Beside a gallery tower stand four small portals, each with a clear ladder on top that carries cord pulleys. Design the portal's left leg, seen with "in" toward the tower. The datum is the floor and the leg's centre line.

- The top lies at 1,095 mm. A ladder side, 5 × 50 mm in section, stands on it across the full depth, its faces 0 and 5 mm from the centre line toward the other leg. It brings about 70 N down.
- Two brass angles screw down into the top: one 12 mm outboard of centre, the other 15 mm inboard and 13 mm in.
- Two 50 mm crossbars butt against the inboard face, centred at 25 and 1,015 mm.
- Clear sheets screw to the face away from the tower at 189 and 1,068 mm, and to the inboard face at 61 mm.
- Dry, indoors. Four a year.

At 70 N the load hardly matters: 70 / (5 × 50) = 0.3 MPa under the ladder side. The joints set the section. The ladder side needs 50 mm of depth to stand on, and the two angle screws lie 27 mm apart across the top. A 50 mm square pine bar holds both, with at least 10 mm from each screw to the nearest side, and matches the crossbars.

It is sawn square to 1,095 mm and drilled in a jig. Each crossbar is held by two 5 × 90 mm screws from the outboard face, through countersunk 5.5 mm holes. They sit on a diagonal, 10 mm off centre each way, so the crossbar can't turn and the screws don't follow one line of grain. Each screw reaches 40 mm into the crossbar's end.

The sheets and angles take short 3.5 mm screws in 2.6 mm pilots, which keep the soft wood from splitting near the top end.

Nothing can be screwed to a bare bar, so the model below has all nine holes. Four of 5.5 mm run right through from the outboard face, countersunk to 10.4 mm: at 15 and 1,005 mm, 10 mm from the centre line toward the tower, and at 35 and 1,025 mm, 10 mm away from it. The five 2.6 mm pilots are 16 mm deep for the sheets, on the centre lines of their faces, and 18 mm deep for the angles.

The model, in build123d:

```python
"""Left upright of a portal, with the holes for its screws."""

import math
from collections import defaultdict
from build123d import *

T = 50                      # planed pine, square
HALF = T / 2
SHEET = 5
ROOT2 = math.sqrt(2)
TOWER_H = 2400
POST_R = 550                # axis to a post's centre, along the diagonal
LOW_POST, HIGH_POST = TOWER_H - 2 * T, TOWER_H - T
RAIL_R = 400                # centre lines
LOWER_RAIL_Z, UPPER_RAIL_Z = 75, 405
TIE_R = 263
KNEE_LEAN, KNEE_RISE = 26.5, 435
POST_EYE_Z = 1620
EYE_R, EYE_WIRE, EYE_STAND, EYE_THREAD = 18, 4.2, 33, 25
PORTAL_R, PORTAL_S, PORTAL_H = 775, 125, 1095
PORTAL_IN, PORTAL_OUT = PORTAL_R - HALF, PORTAL_R + HALF
PORTAL_GAP = 2 * PORTAL_S - T
CROSS_Z = 1015
MOTOR_POST_R, MOTOR_POST_H = 1295, 1318
MOTOR_POST_IN, MOTOR_POST_OUT = MOTOR_POST_R - HALF, MOTOR_POST_R + HALF
BASE_OUT, BASE_IN = 1670, 1240
BASE_LEFT, BASE_RIGHT = -180, 440
SHORT_STUB, LONG_STUB = 200, 210
SCREEN_POST_H = 1860
BACK_BRACE_LEAN, BACK_BRACE_RISE = 26, 553
SIDE_BRACE_LEAN, SIDE_BRACE_RISE = 25, 525
LADDER_S = 120              # inner faces of the sides
APRON_Z, LOW_STRIP_Z, FLOOR_LINK_END = 1043, 189, 72
ANGLE_T = 3
ANGLE_LEG = 20
ANGLE_END = 8
ANGLE_HOLE = ANGLE_LEG - ANGLE_END
ARCH_BRACKET_S = 110
PCB = 1.6
LOW_STANDOFF = 10
LEAD_CLIP_T = 6
LEAD_CLIP_SCREW = 13
CARRIER_Z, CARRIER_D, CARRIER_HOLE, STEER_R = 1450, 72, 4, 30
HOOK_ANGLES = (-45, 22.5, 0)                                    # degrees: the carrier's holes for a station's three cords
PEN_BOARD_HOLES = [(0, -9.5), (0, 9.5)]
PEN_BOARD_Z = CARRIER_Z - SHEET / 2 - LOW_STANDOFF
RING_R, RING_WIRE, CERAMIC_R, CERAMIC_WIRE = 8, 1.6, 6.5, 3
ROCK_Z = LOW_POST - EYE_STAND - EYE_R                           # the crown eye's wire, on which the ring rocks
RING_Z = ROCK_Z + (EYE_WIRE + RING_WIRE) / 2 + 0.1 - RING_R
CERAMIC_Z = RING_Z - RING_R + (RING_WIRE + CERAMIC_WIRE) / 2 + 0.1 - CERAMIC_R
CORD_D = 0.6
SCREWS = {
    "Frame screw": ("WOOD 5x90", 5, 90, 5.5, 3.2, 10.4),
    "Mitre screw": ("WOOD 4x40", 4, 40, 4.5, 2.8, 8.4),
    "Plate screw": ("TAPPING 3.5x19", 3.5, 19, 4, 2.6, 0),
    "Head screw": ("TAPPING 3.5x32", 3.5, 32, 4, 2.4, 0),
    "Box screw": ("TAPPING 2.9x13", 2.9, 13, 3.6, 2.5, 0),
    "Computer screw": ("TAPPING 2.2x6.5", 2.2, 6.5, 2.7, 1.9, 0),
    "Supply screw": ("ISO7380 M3x6", 3, 6, 3.6, 0, 0),
    "Pen screw": ("ISO7380 M3x6", 3, 6, 3.6, 0, 0),
    "Short screw": ("ISO7380 M3x8", 3, 8, 3.6, 0, 0),
    "Bracket screw": ("ISO7380 M3x10", 3, 10, 3.6, 0, 0),
    "Long screw": ("ISO7380 M3x12", 3, 12, 3.6, 0, 0),
    "Ladder screw": ("ISO7380 M3x16", 3, 16, 3.6, 0, 0),
    "Bezel screw": ("ISO7380 M3x20", 3, 20, 3.6, 0, 0),
    "Pulley screw": ("ISO7380 M3x20", 3, 20, 3.6, 0, 0),
    "Tie screw": ("ISO4762 M3x45", 3, 45, 3.2, 0, 0),
}
SCREW_PAIR, MITRE_PAIR, MITRE_GRIP = 10, 12, 14     # off a bar's centre line; wood under a mitre screw's head
BRACE_SCREWS = (100, 40)                            # from a brace's tip, and from its toe
PILOT_OVER = 2                                      # past a screw's tip
OUT, SIDE, UP = Vector(1, 0, 0), Vector(0, 1, 0), Vector(0, 0, 1)
ON = (Align.CENTER, Align.CENTER, Align.MIN)


def sin(degrees):
    return math.sin(math.radians(degrees))


def cos(degrees):
    return math.cos(math.radians(degrees))


def tan(degrees):
    return math.tan(math.radians(degrees))


PLACES = defaultdict(list)      # piece: the places of its copies
WHERE = {}                      # copy: its place
HOLES = defaultdict(dict)       # piece: its screw holes, in its own coordinates
JOINS, ORDER = [], []


def placed(origin, x, z):
    return Plane(origin=origin, x_dir=x, z_dir=z).location


def point_in(place, point):
    return (place * Pos(point)).position


def way_in(place, way):
    return point_in(place, way) - place.position


def listed(vector):
    return [round(v, 4) for v in vector]


def piece_of(copy):
    return copy.rpartition("-")[0]


class Bench:
    """Puts copies and screws in one frame, and notes the steps and the holes that they need."""

    def __init__(self, frame, steps=ORDER):
        self.frame, self.steps = frame, steps

    def at(self, place):
        return Bench(self.frame * place, self.steps)

    def aside(self, place=Location()):
        return Bench(self.frame * place, [])

    def copy(self, piece, place=Location()):
        PLACES[piece].append(self.frame * place)
        name = f"{piece}-{len(PLACES[piece])}"
        WHERE[name] = PLACES[piece][-1]
        return name

    def step(self, copies, way, travel):
        self.steps.append({"put": list(copies), "from": listed(way_in(self.frame, way)), "travel": travel})

    def put(self, piece, place=Location(), way=UP, travel=60):
        name = self.copy(piece, place)
        self.step([name], way, travel)
        return name

    def put_group(self, name, group, way, travel):
        self.steps.append({"group": name, "steps": group.steps})
        self.step(["@" + name], way, travel)

    def hole(self, copy, at, way, d, depth, **more):
        own = WHERE[copy].inverse() * self.frame
        at, way = listed(point_in(own, at)), listed(way_in(own, way))
        if "through" in more and "countersink" not in more and way[2] < -0.99:
            at, way = [at[0], at[1], round(at[2] - depth, 4)], [0, 0, 1]
        key = tuple(round(v, 1) + 0 for v in at + way)
        HOLES[piece_of(copy)][key] = {"at": at, "along": way, "d": d, "depth": depth, **more}

    def screw(self, kind, heads, way, through, into, pilot=None, nut=None):
        """through: (copy, thickness) for each piece under the head; None for one that has its opening."""
        _, d, length, clear, usual_pilot, sink = SCREWS[kind]
        names, nuts = [], []
        for head in map(Vector, heads):
            grip = 0
            for copy, thickness in through:
                if copy:
                    self.hole(copy, head + way * grip, way, clear, thickness, through=True, **({"countersink": sink} if sink else {}))
                grip += thickness
            if into:
                self.hole(into, head + way * grip, way, pilot or usual_pilot, length - grip + PILOT_OVER)
            if nut:
                nuts.append(self.copy(nut, Plane(origin=head + way * grip, z_dir=way).location))
            names.append(self.copy(kind, Plane(origin=head, z_dir=-way).location))
        self.step(names, -way, length + 2)
        if nut:
            self.step(nuts, way, length)

    def butt(self, face, way, bar, end, lean=1):
        """Two screws on a diagonal, through one bar into the end of another."""
        a, b = (v for v in (OUT, SIDE, UP) if abs(v.dot(way)) < 0.5)
        self.screw("Frame screw", [Vector(face) + (a + b * lean) * i * SCREW_PAIR for i in (-1, 1)], way, [(bar, T)], end)

    def pan(self, heads, way, sheet, timber, thick=SHEET):
        self.screw("Plate screw", heads, way, [(sheet, thick)], timber)

    def eye(self, at, way, plane, timber):
        self.hole(timber, Vector(at), -way, 2.6, EYE_THREAD + PILOT_OVER)
        return self.put("Screw eye", placed(at, plane, way), way, EYE_THREAD + 5)

    def clip(self, at, toward_screw, up, timber):
        self.put("Lead clip", placed(at, toward_screw, up), up, 15)
        self.pan([Vector(at) + toward_screw * LEAD_CLIP_SCREW + up * LEAD_CLIP_T], -up, None, timber, LEAD_CLIP_T)

    def angle(self, piece, corner, foot, up):
        return self.put(piece, placed(corner, foot, up), (foot + up).normalized(), 15)

    def angle_to_wood(self, corner, foot, up, timber):
        self.screw("Plate screw", [Vector(corner) + foot * ANGLE_HOLE + up * ANGLE_T], -up, [(None, ANGLE_T)], timber)

    def angle_to_sheet(self, corner, leg, away, sheets, height=ANGLE_HOLE, thick=SHEET):
        grip = thick * len(sheets)
        self.screw("Bracket screw" if grip == SHEET else "Ladder screw", [Vector(corner) + leg * height - away * grip], away, [(s, thick) for s in sheets], None)


def join(how, copy, *others):
    JOINS.extend([copy, other, how] for other in others)


def brace_length(lean, rise):
    """Along a brace's centre line, from its foot to the face of the post."""
    return rise / cos(lean) - HALF * tan(lean) - HALF / tan(lean)


def brace_place(post_face, toward, up, lean, rise):
    """post_face: where the post's face meets the plane that the brace stands on."""
    foot = Vector(post_face) - toward * brace_length(lean, rise) * sin(lean)
    return placed(foot, toward * cos(lean) - up * sin(lean), toward * sin(lean) + up * cos(lean))


def brace_screws(bench, brace, post_face, toward, up, lean, rise, post, bar=None):
    post_face = Vector(post_face)
    bench.screw("Frame screw", [post_face + toward * T + up * (rise - BRACE_SCREWS[0])], -toward, [(post, T)], brace)
    if bar:
        bench.screw("Frame screw", [post_face - toward * (rise * tan(lean) - BRACE_SCREWS[1]) - up * T], up, [(bar, T)], brace)


def mitre_half(centre):
    """Half the centre line of a bar that is mitred between two diagonal timbers."""
    return centre - HALF * ROOT2


STATIONS = [Rot(0, 0, 90 * k - 90) for k in range(4)]       # front, right, rear, left
CORNERS = [Rot(0, 0, 90 * k - 135) for k in range(4)]       # corner k lies on the -s side of station k


def lay_tower():
    sides, diagonals = [Bench(f) for f in STATIONS], [Bench(f) for f in CORNERS]
    tops = [HIGH_POST, LOW_POST] * 2
    posts = [b.put("High post" if top == HIGH_POST else "Low post", Pos(POST_R, 0, 0)) for b, top in zip(diagonals, tops)]

    def mitred(k, piece, centre, z, heights, ends):
        bar = sides[k].put(piece, placed((centre, 0, z), OUT, SIDE), OUT, 80)
        for i, end in zip((-1, 1), ends):
            s = i * (mitre_half(centre) + HALF - MITRE_GRIP)
            sides[k].screw("Mitre screw", [(centre + HALF, s, z + h) for h in heights], -OUT, [(bar, MITRE_GRIP)], end)
        return bar

    rails = [[mitred(k, piece, RAIL_R, z, (-MITRE_PAIR, MITRE_PAIR), (posts[k], posts[(k + 1) % 4])) for k in range(4)]
             for piece, z in (("Lower rail", LOWER_RAIL_Z), ("Upper rail", UPPER_RAIL_Z))]
    beams, knees = {}, {}
    for first, beam, knee in ((1, "Lower beam", "Low knee brace"), (0, "Upper beam", "High knee brace")):
        top = tops[first]
        beams[first] = beams[first + 2] = diagonals[first].put(beam, placed((0, 0, top + HALF), UP, OUT))
        for k in (first, first + 2):
            diagonals[k].butt((POST_R, 0, top + T), -UP, beams[k], posts[k])
            root = ((POST_R - HALF, 0, top), OUT, -UP, KNEE_LEAN, KNEE_RISE)
            knees[k] = diagonals[k].put(knee, brace_place(*root), SIDE, 70)
            brace_screws(diagonals[k], knees[k], *root, posts[k], beams[k])
    diagonals[0].butt((0, 0, TOWER_H), -UP, beams[0], beams[1])
    seats = [knees[0], beams[1], knees[2], beams[3]]
    ties = [mitred(k, "Crown tie", TIE_R, LOW_POST + HALF, (0,), (seats[k], seats[(k + 1) % 4])) for k in range(4)]
    diagonals[0].eye((0, 0, LOW_POST), -UP, OUT, beams[1])
    for k in range(4):
        diagonals[k].eye((POST_R - HALF, 0, POST_EYE_Z), -OUT, SIDE, posts[k])
        sides[k].eye((RAIL_R, 0, UPPER_RAIL_Z + HALF), UP, OUT, rails[1][k])
    return rails[0], ties


def lay_left_upright(b):
    """The portal's left leg, and the screws that hold crossbars, sheets and angles to it."""
    upright = b.put("Left upright", Pos(PORTAL_R, -PORTAL_S, 0))
    for z in (HALF, CROSS_Z):
        b.butt((PORTAL_R, -PORTAL_S - HALF, z), SIDE, upright, None)
    for z in (LOW_STRIP_Z, APRON_Z + HALF):
        b.pan([(PORTAL_OUT + SHEET, -PORTAL_S, z)], -OUT, None, upright)
    b.pan([(PORTAL_R, SHEET - PORTAL_GAP / 2, (T + FLOOR_LINK_END) / 2)], -SIDE, None, upright)
    b.angle_to_wood((PORTAL_IN, -ARCH_BRACKET_S, PORTAL_H), OUT, UP, upright)
    b.angle_to_wood((PORTAL_R, -LADDER_S - SHEET, PORTAL_H), -SIDE, UP, upright)


RAIL_BEND = Vector(RAIL_R, 0, UPPER_RAIL_Z + HALF + EYE_STAND + EYE_R - (EYE_WIRE + CORD_D) / 2)
POST_BEND = Vector(1, -1, 0).normalized() * (POST_R - HALF - EYE_STAND) + Vector(0, EYE_R - (EYE_WIRE + CORD_D) / 2, POST_EYE_Z)
CROWN_BEND = UP * (CERAMIC_Z - CERAMIC_R + (CERAMIC_WIRE + CORD_D) / 2)
BENDS = [POST_BEND, CROWN_BEND, RAIL_BEND]
HOOK_R = (STEER_R + CARRIER_HOLE / 2 + CARRIER_D / 2) / 2
HOOKS = [Vector(HOOK_R * cos(a), HOOK_R * sin(a), CARRIER_Z) for a in HOOK_ANGLES]
SPRING_WAYS = [(bend - hook).normalized() for bend, hook in zip(BENDS, HOOKS)]


def lay_carrier():
    b, between_stations = Bench(Location()), Vector(-1, 0.6, 0).normalized()
    ceramic = b.put("Cord ring", CORNERS[0] * Pos(0, 0, CERAMIC_Z) * Rot(90, 0, 0), -UP, 30)
    ring = b.copy("Crown ring", CORNERS[0] * Pos(0, 0, RING_Z) * Rot(0, 90, 0))
    ORDER.append({"put": [ring], "in_place": "opened"})
    join("linked", ring, ceramic)
    g = b.aside(Rot(0, 0, 45))
    disc = g.put("Carrier disc", Rot(0, 0, -45) * Pos(0, 0, CARRIER_Z - SHEET / 2))
    first = {piece: len(places) for piece, places in PLACES.items()}
    g.step([g.copy("Low standoff", Pos(x, y, PEN_BOARD_Z)) for x, y in PEN_BOARD_HOLES], -UP, 20)
    g.screw("Bracket screw", [(x, y, CARRIER_Z + SHEET / 2) for x, y in PEN_BOARD_HOLES], -UP, [(disc, SHEET)], None)
    pen = g.aside(Pos(0, 0, PEN_BOARD_Z) * Rot(180, 0, 0))
    board = pen.put("Pen board")
    join("solder", pen.put("Pen LED", Pos(0, 0, PCB), UP, 10), board)
    g.put_group("pen", pen, -UP, 20)
    g.screw("Pen screw", [(x, y, PEN_BOARD_Z - PCB) for x, y in PEN_BOARD_HOLES], UP, [], None)
    b.put_group("carrier", g, between_stations, 100)
    springs = [b.copy("Cord spring", frame * placed(hook, UP.cross(way), way)) for frame in STATIONS for hook, way in zip(HOOKS, SPRING_WAYS)]
    ORDER.append({"put": springs, "in_place": "opened"})
    join("linked", disc, *springs)
    return [ring, ceramic], [disc, *(f"{piece}-{n + 1}" for piece, places in PLACES.items() for n in range(first.get(piece, 0), len(places)))]


BENCHES = [Bench(frame) for frame in STATIONS]
RAILS, TIES = lay_tower()
for bench in BENCHES:
    lay_left_upright(bench)
RING_BODY, CARRIER_BODY = lay_carrier()


def screw_holes(piece):
    """Clearance holes, countersinks and pilots for the screws that the layout gives this piece."""
    for hole in HOLES[piece].values():
        d, over = hole["d"], hole["d"] * hole.get("through", 0)
        with Locations(Plane(origin=hole["at"], z_dir=hole["along"])):
            with Locations((0, 0, -d)):
                Cylinder(d / 2, d + hole["depth"] + over, align=ON, mode=Mode.SUBTRACT)
            if sink := hole.get("countersink"):
                Cone(sink / 2, d / 2, (sink - d) / 2, align=ON, mode=Mode.SUBTRACT)


def brace_cuts(lean, rise):
    return 0, brace_length(lean, rise), lean, lean - 90


def mitre_cuts(centre):
    return -mitre_half(centre), mitre_half(centre), -45, 45


BARS = {
    "Low post": (0, LOW_POST, 0, 0),
    "High post": (0, HIGH_POST, 0, 0),
    "Lower rail": mitre_cuts(RAIL_R),
    "Upper rail": mitre_cuts(RAIL_R),
    "Lower beam": (-POST_R - HALF, POST_R + HALF, 0, 0),
    "Upper beam": (-POST_R - HALF, POST_R + HALF, 0, 0),
    "Low knee brace": brace_cuts(KNEE_LEAN, KNEE_RISE),
    "High knee brace": brace_cuts(KNEE_LEAN, KNEE_RISE),
    "Crown tie": mitre_cuts(TIE_R),
    "Portal foot": (-PORTAL_GAP / 2, PORTAL_GAP / 2, 0, 0),
    "Portal crosspiece": (-PORTAL_GAP / 2, PORTAL_GAP / 2, 0, 0),
    "Left upright": (0, PORTAL_H, 0, 0),
    "Right upright": (0, PORTAL_H, 0, 0),
    "Floor beam": (0, MOTOR_POST_IN - PORTAL_OUT, 0, 0),
    "Motor post": (0, MOTOR_POST_H, 0, 0),
    "Back bar": (0, BASE_RIGHT - BASE_LEFT, 0, 0),
    "Short side bar": (0, BASE_OUT - MOTOR_POST_OUT - 2 * T, 0, 0),
    "Long side bar": (0, BASE_OUT - T - BASE_IN, 0, 0),
    "Short stub": (0, SHORT_STUB, 0, 0),
    "Long stub": (0, LONG_STUB, 0, 0),
    "Screen post": (0, SCREEN_POST_H - T, 0, 0),
    "Back brace": brace_cuts(BACK_BRACE_LEAN, BACK_BRACE_RISE),
    "Side brace": brace_cuts(SIDE_BRACE_LEAN, SIDE_BRACE_RISE),
}


def bar_outline(piece):
    z0, z1, start, end = BARS[piece]
    return [(-HALF, z0 - HALF * tan(start)), (HALF, z0 + HALF * tan(start)), (HALF, z1 + HALF * tan(end)), (-HALF, z1 - HALF * tan(end))]


def timber(piece, outline=None):
    with BuildPart() as part:
        with BuildSketch(Plane.XZ):
            Polygon(*(outline or bar_outline(piece)), align=None)
        extrude(amount=HALF, both=True)
        screw_holes(piece)
    return part.part


def copies(piece, shape):
    return [shape.moved(place) for place in PLACES[piece]]


piece = "Left upright"
outline = None

with BuildPart() as part:
    with BuildSketch(Plane.XZ):
        Polygon(*(outline or bar_outline(piece)), align=None)
    extrude(amount=HALF, both=True)
    screw_holes(piece)

result = part.part
```
